A welding cell stands on screw-adjusted feet under a frame of square steel tube. This part joins one foot to the tube.

- The tube is 63.5 mm square with a 6.35 mm wall. Its underside, the datum, is 40 mm above the floor.
- The underside has a 25 mm hole. In line with it, the top wall has a 17 mm hole for the foot's stud.
- The stud is M16 and is locked by a nut on top of the tube.
- The foot's own body reaches to 20 mm below the datum at the nominal height. Leave at least 10 mm for lowering the frame.
- The foot pushes up with as much as 8 kN, and this must not hang on a weld.
- Indoor workshop, with spatter and dust.
- 240 a year.

The push comes from below, so a collar under the tube should carry it. The collar is 38 mm across and 8 mm thick. Against the 25 mm hole it bears on 643 mm2, so 8 kN gives 12 MPa and the weld only keeps the bush in place. Eight millimetres also leaves 12 mm above the foot for adjustment.

A neck of 24.8 mm centres the bush in the hole with 0.1 mm a side. It reaches 16 mm into the tube, so the M16 thread is 24 mm long, one and a half diameters, where the tube's wall alone would give 6.35 mm.

Everything is round about one axis, so it is turned from S235 bar, which welds readily to the tube. A 1 mm chamfer leads the neck into its hole, and another breaks the collar's lower edge.

The model, in CadQuery:

```python
"""Foot bush."""

import cadquery as cq

foot_bush = (
    cq.Workplane("XY")
    .workplane(offset=-8)
    .circle(19)
    .extrude(8)
    .faces("<Z")
    .edges()
    .chamfer(1)
    .faces(">Z")
    .workplane()
    .circle(12.4)
    .extrude(16)
    .faces(">Z")
    .edges()
    .chamfer(1)
    .faces(">Z")
    .workplane()
    .hole(2 * 8)
)


result = foot_bush
```
